Design the foot of a desktop robot arm, which stands indoors on a table under two screw clamps with 40 mm pads and takes 28 N m of tilt and 27 N m of twist from the arm; we need 300 a year. Measured from the arm's vertical axis at table height, a housing 92 mm square with 32 mm corner radii stands 14 mm up and has a recess in each corner, 27.4 wide, 3.2 deep and 25.2 high; four M4 bolts at (±31, ±31) pull it down with 557 N each through 12 mm washers that seat 10.1 up, and a 3 mm dowel at (-38.5, -17.5) and a 3 mm diamond pin at (38.5, 17.5) enter 6 mm. A 5 mm lead runs in at the front and at the rear along y = 0, 21.5 up, through windows 25 wide that are open from the housing's foot to 48 up, and each needs an anchor for a 2.5 mm cable tie at x = ±42.

The foot has to be stiff, flat on top for the clamps and repeatable 300 times a year, so it is moulded in PA6-GF30. It measures 140 × 200 mm, which leaves about 53 mm of flat top beside the housing for each clamp. A 3 mm skin lies on ribs about 2 mm thick, and ribs cross at all four bolts, where the load comes in. Under a washer the pressure is 557 N / 97 mm² = 5.7 MPa, low enough for a plastic that creeps.

Four corner lugs, 27 wide and 3 thick, enter the housing's recesses and set its direction; the dowel and the diamond pin fix it exactly. The saddles for the cable ties get their eyes from the core, which reaches up through the skin, so the mould needs no slides. The rim has 1° of draft, the ribs and lugs 0.6°.

The model, in CadQuery:

```python
"""Base plate."""

import math
import cadquery as cq

DOWEL_D = 3
EDGE = 0.8
PLATE_X, PLATE_Y, PLATE_T, PLATE_R = 140, 200, 14, 7
BASE_W = 92
BASE_R = 32
LUG_W, LUG_TOP, LUG_T = 27, 39, 3
PLATE_SKIN = 3
PLATE_RIB = 2.1
PLATE_BOSS = 2.2
RIB_ROOT_R = 0.7
PLATE_RIBS_X, PLATE_RIBS_Y = (10.5, 31, 50), (10.5, 31, 53, 75)  # each way from the middle; they cross at the tie bolts
DRAFT, RIB_DRAFT, SHUT_OFF = 1, 0.6, 4  # degrees on the moulded base plate: outside, on its ribs, and where steel shuts on steel
TIE_AT = 31
TIE_Z = 10.1
TIE_HOLE = 4.5
WASHER_D = 12
BASE_PIN = (38.5, 17.5)
PLATE_PIN = 6
LEAD_D = 5
STRAP_X = -42
STRAP_W = 2.5
STRAP_Z = 15.4
SADDLE_L = 7.5
SADDLE_TOP = 18.6

TIE_SEATS = [(a * TIE_AT, b * TIE_AT) for a in (-1, 1) for b in (-1, 1)]
BASE_PINS = [(way * BASE_PIN[0], way * BASE_PIN[1]) for way in (-1, 1)]


def rounded(x, y, r):
    return cq.Sketch().rect(x, y).vertices().fillet(r)


def base_outline(inset=0):
    return rounded(BASE_W - 2 * inset, BASE_W - 2 * inset, BASE_R - inset)


def cones(spots, r1, r2, height, z=0):
    """Upright cones, r1 at the bottom and r2 at the top."""
    cone = cq.Solid.makeCone(r1, r2, height)
    return cq.Workplane(origin=(0, 0, z)).pushPoints(spots).eachpoint(lambda loc: cone.moved(loc))


def saddles():
    """The saddles for the cable ties, from inside the plate's skin."""
    root = PLATE_SKIN + 0.5
    spread = 2 * root * math.tan(math.radians(SHUT_OFF))
    return (
        cq.Workplane(origin=(0, 0, PLATE_T - root))
        .pushPoints([(STRAP_X, 0), (-STRAP_X, 0)])
        .rect(SADDLE_L + spread, LEAD_D + spread)
        .extrude(SADDLE_TOP - PLATE_T + root, taper=SHUT_OFF)
    )


def base_plate_outside():
    """All that the mould's cavity forms."""
    height = LUG_TOP - PLATE_T
    lean = height * math.tan(math.radians(RIB_DRAFT))
    inside = (
        cq.Workplane("XY")
        .workplane(offset=-LUG_TOP, invert=True)
        .placeSketch(base_outline(LUG_T - lean))
        .extrude(height, taper=RIB_DRAFT)
    )
    flanks = (
        cq.Workplane("XZ")
        .polyline([
            (LUG_W / 2, PLATE_T),
            (LUG_W / 2 - lean, LUG_TOP),
            (-LUG_W / 2 + lean, LUG_TOP),
            (-LUG_W / 2, PLATE_T),
        ])
        .close()
        .extrude(BASE_W, both=True)
        .edges(">Z and |Y")
        .fillet(5)
    )
    cross = flanks.rotate((0, 0, 0), (0, 0, 1), 45).union(flanks.rotate((0, 0, 0), (0, 0, 1), 135))
    lugs = (
        cq.Workplane(origin=(0, 0, PLATE_T))
        .placeSketch(base_outline())
        .extrude(height, taper=RIB_DRAFT)
        .cut(inside)
        .intersect(cross)
    )
    pins = cq.Workplane(origin=(0, 0, PLATE_T)).pushPoints(BASE_PINS).circle(DOWEL_D / 2).extrude(-PLATE_PIN)
    return (
        cq.Workplane("XY")
        .placeSketch(rounded(PLATE_X, PLATE_Y, PLATE_R))
        .extrude(PLATE_T, taper=DRAFT)
        .faces(">Z")
        .edges()
        .chamfer(EDGE)
        .union(lugs)
        .union(saddles())
        .cut(pins)
    )


def base_plate_coring():
    """All that the mould's core forms: the cells between the ribs, the tie bolts' seats and the eyes of the saddles."""
    seat, slope = (WASHER_D + 0.6) / 2, math.tan(math.radians(RIB_DRAFT))
    depth = PLATE_T - PLATE_SKIN
    tip = PLATE_RIB - 2 * depth * slope
    plan = (
        rounded(PLATE_X - 2 * PLATE_SKIN, PLATE_Y - 2 * PLATE_SKIN, PLATE_R - PLATE_SKIN)
        .reset()
        .push([(way * x, 0) for x in PLATE_RIBS_X for way in (-1, 1)])
        .rect(tip, PLATE_Y, mode="s")
        .reset()
        .push([(0, way * y) for y in PLATE_RIBS_Y for way in (-1, 1)])
        .rect(PLATE_X, tip, mode="s")
        .reset()
        .push(TIE_SEATS)
        .circle(seat + PLATE_BOSS, mode="s")
        .reset()
        .vertices()
        .filter(lambda v: not (abs(v.X) > PLATE_RIBS_X[-1] + tip and abs(v.Y) > PLATE_RIBS_Y[-1] + tip))
        .fillet(1.2)
    )
    floor, boss = PLATE_T - PLATE_PIN - PLATE_BOSS, DOWEL_D / 2 + PLATE_BOSS
    cells = (
        cq.Workplane("XY")
        .placeSketch(plan)
        .extrude(depth, taper=RIB_DRAFT)
        .faces(">Z")
        .edges()
        .fillet(RIB_ROOT_R)
        .cut(cones(BASE_PINS, boss - 0.2, boss, depth - floor, floor))
        .union(cones(TIE_SEATS, seat + TIE_Z * slope, seat, TIE_Z))
        .union(cones(TIE_SEATS, TIE_HOLE / 2 + PLATE_T * slope, TIE_HOLE / 2, PLATE_T))
    )
    eyes = (
        cq.Workplane("XZ")
        .polyline([
            (STRAP_W / 2 + 0.7, depth - 0.5),
            (STRAP_W / 2 + 0.4, STRAP_Z),
            (-STRAP_W / 2 - 0.4, STRAP_Z),
            (-STRAP_W / 2 - 0.7, depth - 0.5),
        ])
        .close()
        .extrude(LEAD_D, both=True)
        .translate((STRAP_X, 0, 0))
        .mirror("YZ", union=True)
        .intersect(saddles())
    )
    return cells.union(eyes)


result = base_plate_outside().cut(base_plate_coring())
```
